Background: two upright wooden side plates form the body of a child's walking toy. Bolts clamp them 45 mm further forward; this part keeps them apart at the tail. The deck above and two cross plates below have slots that fit over both plates and stop them from spreading.

Requirements, with the axis of a vertical post as datum:
- Keep the plates' inner faces 18.8 mm apart and parallel. The plates are 3 mm thick and end 11 mm behind the axis.
- Each plate has a slot centred on the axis, 6.2 mm long and 3.5 mm high.
- Carry the post, 7 mm across, on top. Its end takes a 2.2 mm tapping screw from below.
- The post can pull up with 17 N when a cell is levered out of the holder above.
- The motor's plug carrier stands 12 mm ahead of the axis.
- A child puts it in by hand; 30,000 are needed a year.

This is a flat spacer with one hole, so it is laser-cut from 3 mm plywood like any flat wooden piece, with no tool to pay for. The body is 18.8 mm wide and 19.5 mm long. Those long edges bear on both plates and keep them parallel, which two narrow tabs alone would not do. It runs flush to the tail and stops 3.5 mm short of the plug carrier.

One tab on each side, 6 mm long, enters the 6.2 mm slot and ends flush with the plate's outer face. The tabs are straight and can slide out, so holding the plates in is left to the deck and the cross plates. The post pulls the tabs up against the tops of their slots, so the loose height of the slot does no harm. At 17 N the middle sees 17 x 18.8 / 4 = 80 N mm. Across the 2.4 mm screw hole, 17.1 mm of wood is left, and the stress is about 3.1 MPa.

The part in CadQuery (millimetres):

```python
"""Tail spacer."""

import cadquery as cq

PLY = 3
SMALL_CLEAR = 2.4
BOX_HALF_W = 9.4
PLATE_IN = BOX_HALF_W
PLATE_OUT = PLATE_IN + PLY
PLATE_TAIL = -76
POST_AT = -65
TAIL_TAB, TAIL_FRONT = 6, -56.5

spacer = (
    cq.Workplane("XY")
    .center(0, (PLATE_TAIL + TAIL_FRONT) / 2 - POST_AT)
    .rect(2 * PLATE_IN, TAIL_FRONT - PLATE_TAIL)
    .extrude(PLY)
    .union(cq.Workplane("XY").rect(2 * PLATE_OUT, TAIL_TAB).extrude(PLY))
    .cut(cq.Workplane("XY").circle(SMALL_CLEAR / 2).extrude(PLY))
)

result = spacer
```
